- The backbone of a small two-finger gripper: it carries the motor and all fixed pivots.
- Datum: the middle of the wrist flange's face (y = 0), with y toward the fingertips and x across the jaws.
- Flange: the frame stands on this face against a tongue, which has two 3.2 mm holes at x = ±5, y = 4 for M3 screws.
- Motor: shaft at x = 12.75, y = 23.5. Its 20 mm horn turns within the frame's layer. M4 screws come through its ears at x = 26.75 and -21.25, y = 18.5 and 28.5.
- Second crank: turns on an M3 screw at x = -12.75, y = 23.5.
- Finger links: turn on M3 screws at x = ±5, y = 42.5, in layers that start 3.5 mm either side of the frame's mid-plane.
- Worst load: 100 g held about 104 mm out, square to the frame's plane. With the gripper's own weight this is about 0.13 N m at the flange screws.
- 2,000 a year.

All the interfaces lie in one plane, so a flat 3 mm plate of 5052 aluminium can hold them all. It is laser-cut, then drilled and tapped, and anodised black.

- Thickness: at the flange screws the 18 mm neck loses 6 mm to holes. 130 N mm on 12 x 3² / 6 = 18 mm³ gives 7 MPa. The plate also leaves 2 mm to the links on each side.
- The motor's horn turns in a 20.8 mm hole.
- The ear, second-crank and flange holes are tapped M4 and M3 in the plate, which saves nuts at the motor and the flange.
- The two link pivots are plain 3.1 mm holes, a close fit on their screws.
- The outline widens from the neck to 57 mm at the motor's ears, with 4.5 mm from each hole's centre to the end, and narrows again to 18 mm at the front end, 5 mm past the link pivots. Outer corners are rounded to 3 mm.

CAD program (FreeCAD, mm):

```python
"""Gripper frame.

y runs from the wrist joint's axis, so the flange's face (the brief's y = 0) is at y = 60.5 here.
The plate lies from z = 0 to 3, with the motor below it and the cranks above.
"""

import FreeCAD as App
import Part
from FreeCAD import Vector

SHEET = 2
THICK_SHEET = 3
SERVO_H = 25
SERVO_SPAN = 37
EAR_SCREWS = [(x, y) for x in (-14, 34) for y in (-5, 5)]  # standard servo ears, 48 x 10
HORN_D = 20
LIMIT_RISE = 1.5
WRIST_WEB = 52.5
ROLL_SERVO_Z = WRIST_WEB - SHEET - SERVO_H / 2
FLANGE_Z = ROLL_SERVO_Z + SERVO_SPAN / 2 + LIMIT_RISE
FLANGE_FOOT = 2.5
FLANGE_W = 18
FLANGE_SCREW_Z, FLANGE_SCREW_Y = 64.5, 5
MODULE = 1.5
TEETH = 17
CRANK_Y = MODULE * TEETH / 2
CRANK_Z = 84
LINK_Y = 5
LINK_Z = 103
PIN_HOLE = 3.1


def both(points):
    """Each point and its mirror image across the second axis."""
    return [(s * a, b) for a, b in points for s in (-1, 1)]


def holes(points, radius):
    """Cylinders through the plate at the points."""
    return [Part.makeCylinder(radius, THICK_SHEET + 2, Vector(x, y, -1)) for x, y in points]


FRAME_EARS = [(CRANK_Y - x, CRANK_Z + y) for x, y in EAR_SCREWS]
FRAME_IDLE, FRAME_PIVOTS, FRAME_ROOT = (-CRANK_Y, CRANK_Z), both([(LINK_Y, LINK_Z)]), both([(FLANGE_SCREW_Y, FLANGE_SCREW_Z)])

root, neck, rear, front, nose = FLANGE_Z + FLANGE_FOOT, FLANGE_W / 2, CRANK_Z - 13, CRANK_Z + 13, LINK_Z + 5
left, right = FRAME_EARS[-1][0] - 4.5, FRAME_EARS[0][0] + 4.5

outline = [(neck, root), (neck, root + 3), (17, rear), (right, rear), (right, front), (17, front), (neck, nose), (-neck, nose), (-17, front), (left, front), (left, rear + 2), (-neck, root + 3), (-neck, root)]
wire = Part.makePolygon([Vector(x, y, 0) for x, y in outline + outline[:1]])
frame = Part.Face(wire).extrude(Vector(0, 0, THICK_SHEET))

# Round the upright edges, except the two at the flange's face
corners = [e for e in frame.Edges if e.BoundBox.ZLength > THICK_SHEET / 2 and e.CenterOfMass.y > root + 1]
frame = frame.makeFillet(3, corners)

cutters = holes([(CRANK_Y, CRANK_Z)], HORN_D / 2 + 0.4)
cutters += holes([(0, rear), (0, front)], 2)
cutters += holes(FRAME_PIVOTS, PIN_HOLE / 2)
cutters += holes([FRAME_IDLE, *FRAME_ROOT], 3 / 2)  # M3
cutters += holes(FRAME_EARS, 4 / 2)  # M4

result = frame.cut(cutters)
Part.show(result)
```
